A vacuum-formed ABS console shell, 4 mm thick, has to be fixed to a steel plate across its open rear. The shell itself is too thin to hold a thread. Design the small piece that gives it one. Datum: the corner where the plate's front face meets the shell's inside.

- From the plate forward, the shell's inside closes in by 3°.
- The plate, 3 mm thick, has a 4.5 mm hole whose centre is 8 mm from the shell. A 4.2 × 16 mm tapping screw comes through it, square to the plate.
- Load: a quarter of a 2 kg console, and pushes by hand.
- The shell's outside must stay unmarked.
- The console comes off for service a few times in its life.
- 1,200 a year.

With no mark allowed outside, the piece is glued in. ABS on ABS can be bonded with solvent cement, and it takes a tapping screw well enough for a few removals.

The block is 30 mm long, 16 mm high and 20 mm thick. It is milled to its outline from 20 mm sheet and drilled from one end. The glued side slopes by 3°, or 1.6 mm over the length, so it lies flat on the shell while the rear end stands square against the plate. That side gives 600 mm² of glue.

The hole is 3.2 mm for the 4.2 mm screw and lies 8 mm from the shell, at mid-height and mid-thickness. It is 18 mm deep; the screw enters 13 mm, so it never reaches the bottom and pushes the block off.

CAD program (OpenSCAD, mm):

```openscad
// Console block. Glued inside the console's top and bottom; a screw from behind draws it to the back plate.

$fn = 96;

DRAFT = 3;
BLOCK_T = 20;
CONSOLE_BLOCK_H = 16;

length = 30;
eps = 0.01;

// A bore along +x, from x0 to x1, open at x0.
module bore(diameter, x0, x1) {
    translate([x0 - eps, 0, 0])
        rotate([90, 0, 90])
            cylinder(d = diameter, h = x1 - x0 + eps);
}

difference() {
    linear_extrude(BLOCK_T)
        polygon([
            [0, 0],
            [length, length * tan(DRAFT)],
            [length, CONSOLE_BLOCK_H],
            [0, CONSOLE_BLOCK_H]
        ]);
    translate([0, CONSOLE_BLOCK_H / 2, BLOCK_T / 2])
        bore(3.2, 0, 18);
}
```
